In the knee of a humanoid robot, the shin turns on two taper roller bearings 32004 X (20 x 42 x 15). They sit in one straight bore of 41.984 mm through a shin frame 46 mm wide, with the backs of their cones flush with the frame's faces. The bore has no shoulder, so something must hold the two outer rings apart.

The rings' inner faces offer a seat from about 32 to 41 mm in diameter. Under the knee's worst load they are pushed toward each other with 4.7 kN. A steel sleeve 25 mm in outside diameter turns with the shaft between the bearings and must run free. The joint is greased and closed. We need 40 a year.

Two 15 mm bearings in a 46 mm frame leave 16 mm, so that is the length. This ring does the work of a shoulder and lets the frame be bored straight through in one pass.

The outside is 41.934 mm, 0.05 mm under the bore, so it slides in and is bonded there before the bearing rings are pressed against it. The bore is 35 mm. That clears the turning sleeve by 5 mm all round and still leaves a broad seat for the rings.

Behind the 0.4 mm lead-in chamfers, the end faces measure 367 mm². The stress is 4,700 / 367 = 13 MPa, so steel would only add weight. It is turned from 6061 bar, with both ends faced parallel.

CAD program (CadQuery, mm):

```python
"""Knee sleeve. Keeps the knee bearings' outer rings apart."""

import cadquery as cq

LEAD = 0.4  # lead-in chamfer of seats, pilots and pins
SLIP = 0.05
SNUG = 0.016
SHIN_HALF = 23
KNEE_BEARING = (20, 42, 15, 38)  # 32004 X to ISO 355 (cone 15 wide, cup 12), back to back, 27 kN static each; the sleeve between their cones is faced to take up their play

end = SHIN_HALF - KNEE_BEARING[2]
result = (
    cq.Workplane("XY")
    .circle((KNEE_BEARING[1] - SNUG - SLIP) / 2)
    .extrude(end, both=True)
    .faces("<Z or >Z")
    .edges()
    .chamfer(LEAD)
    .faces(">Z")
    .workplane()
    .hole(KNEE_BEARING[1] - 7)
)
```
